Background: this is the floor of a folding hexacopter's hub. A second plate lies 35 mm above it. Datum: hub centre, x along the first arm. 300 a year.

- Six arm roots, every 60°: four M2.5 screws each, 76 and 91 mm out, 9.5 mm either side of the arm's line. Each arm brings 3.7 N m in flight and about 5.3 N m in a hard landing, shared with the upper plate.
- Each root hides a loop of leads, to be inspected from below 85.5 mm out.
- Four leg roots: M2.5 screws at x = ±72 and ±88, y = ±26 and ±46. Separate braces carry the legs' bending.
- Battery columns: M3 on 70 (x) × 98 mm.
- Circuit boards: M3 on a 30.5 mm square.
- Main leads: a grommet for a 25 mm hole, at the centre.
- Power socket: M2.5 at (±20, 54).
- Aerial: M2.5 at (±5, −86.5), its leads passing at x = ±15.
- Compass: its 2 mm lead passes at (41.5, −35).
- Dry, dusty use; low cost.

The plate has to join many things in one plane, so it is a flat piece routed from 2 mm phenolic laminate, with every feature cut through. Sheet and router need no tooling, which suits 300 a year, and laminate costs far less than carbon fibre.

The two hub plates share an arm's moment as a couple: 5.3 N m over 35 mm is about 150 N in the plane of the sheet, where it is stiff.

The outline starts as a hexagon, 92 mm from centre to side, with its corners cut at 100 mm under the arms. That alone would miss the outer leg screws at (88, 46), so a 190 × 100 mm rectangle is merged with it. Corners are rounded to 3 mm.

A 16 mm window at each root shows the leads. Eight 12 × 2.5 mm slots lie near the free edges, and two of them pass the aerial leads. Four 22 × 5 mm slots stand nearer the middle, and one of them passes the compass lead. Screw holes have 0.2 mm of clearance.

The model, in FreeCAD:

```python
"""Lower plate."""

import math

import FreeCAD as App
import Part
from FreeCAD import Vector

ARMS = 6
ARM_STEP = 360 / ARMS
LOWER_T = 2
M25_CLEAR = 2.7
M3_CLEAR = 3.2
HUB_SIDE = 92  # centre to a side
HUB_CORNER = 100  # centre to an arm's flat
PLATE_ROUND = 3
TABS = (190, 100)  # the lower plate's leg tabs, over all
SIGHT_AT, SIGHT_D = 85.5, 16  # round window under each arm root's loop of leads
TIE_SLOT_W = 2.5
TIE_SLOT_OFFSET = 15
EDGE_SLOT_AT, EDGE_SLOT_L = 86.5, 12
STRAP_SLOT, STRAP_SLOT_GRID = (22, 5), (53, 83)
STACK_GRID = 30.5  # standard flight-stack pattern
GROMMET_HOLE = 25
PIVOT_RADIUS = 109
BLOCK_SCREWS_X, BLOCK_SCREW_Y = (-33, -18), 9.5
LEG_X = 77
LEG_Y = 36
LEG_SCREWS_X, LEG_SCREW_Y = (-5, 11), 10
COLUMN_GRID = (70, 98)
AERIAL_SCREW_X = 5
QS8_Y = 54
QS8_SCREW_X = 20


def corners(x, y):
    """The four points of a centred x by y pattern."""
    return [(i * x / 2, j * y / 2) for i in (-1, 1) for j in (-1, 1)]


BLOCK_SCREWS = [(x, side * BLOCK_SCREW_Y) for x in BLOCK_SCREWS_X for side in (-1, 1)]
LEG_SCREWS = [(x, side * LEG_SCREW_Y) for x in LEG_SCREWS_X for side in (-1, 1)]


def polar(angle, x, y=0):
    """A placement at (x, y), turned about the plate's centre."""
    turn = App.Rotation(Vector(0, 0, 1), angle)
    return App.Placement(turn.multVec(Vector(x, y, 0)), turn)


def prism(flat, rotation=0):
    """A plate with ARMS sides, each at the distance flat from the centre."""
    radius = flat / math.cos(math.pi / ARMS)
    points = [polar(rotation + ARM_STEP * k, radius).Base for k in range(ARMS)]
    return Part.Face(Part.makePolygon(points + points[:1])).extrude(Vector(0, 0, LOWER_T))


def hole(x, y, diameter):
    return Part.makeCylinder(diameter / 2, LOWER_T, Vector(x, y, 0))


def slot(length, width):
    """A centred round-ended slot along y."""
    r = width / 2
    h = length / 2 - r
    edges = [
        Part.LineSegment(Vector(r, -h, 0), Vector(r, h, 0)),
        Part.Arc(Vector(r, h, 0), Vector(0, h + r, 0), Vector(-r, h, 0)),
        Part.LineSegment(Vector(-r, h, 0), Vector(-r, -h, 0)),
        Part.Arc(Vector(-r, -h, 0), Vector(0, -h - r, 0), Vector(r, -h, 0)),
    ]
    return Part.Face(Part.Wire([e.toShape() for e in edges])).extrude(Vector(0, 0, LOWER_T))


# outline
plate = prism(HUB_SIDE).common(prism(HUB_CORNER, ARM_STEP / 2))
tabs = Part.makeBox(TABS[0], TABS[1], LOWER_T, Vector(-TABS[0] / 2, -TABS[1] / 2, 0))
plate = plate.fuse(tabs).removeSplitter()
plate = plate.makeFillet(PLATE_ROUND, [e for e in plate.Edges if e.BoundBox.ZLength > LOWER_T / 2])

# arm roots
cuts = []
for k in range(ARMS):
    p = polar(ARM_STEP * k, SIGHT_AT).Base
    cuts.append(hole(p.x, p.y, SIGHT_D))
    for x, y in BLOCK_SCREWS:
        p = polar(ARM_STEP * k, PIVOT_RADIUS + x, y).Base
        cuts.append(hole(p.x, p.y, M25_CLEAR))

# slots
edge_slots = [p for p in (polar(ARM_STEP * (k + 0.5), EDGE_SLOT_AT, side * TIE_SLOT_OFFSET) for k in range(ARMS) for side in (-1, 1))
              if abs(p.Base.y) > TABS[1] / 2]
cuts += [slot(EDGE_SLOT_L, TIE_SLOT_W).transformed(p.toMatrix()) for p in edge_slots]
cuts += [slot(*STRAP_SLOT).translated(Vector(x, y, 0)) for x, y in corners(*STRAP_SLOT_GRID[::-1])]

# screw holes and grommet
cuts += [hole(x, y, M3_CLEAR) for x, y in corners(*COLUMN_GRID) + corners(STACK_GRID, STACK_GRID)]
cuts += [hole(side * (LEG_X + x), end * LEG_Y + y, M25_CLEAR) for side in (-1, 1) for end in (-1, 1) for x, y in LEG_SCREWS]
cuts += [hole(side * x, y, M25_CLEAR) for side in (-1, 1) for x, y in ((QS8_SCREW_X, QS8_Y), (AERIAL_SCREW_X, -EDGE_SLOT_AT))]
cuts.append(hole(0, 0, GROMMET_HOLE))

result = plate.cut(cuts)
Part.show(result)
```
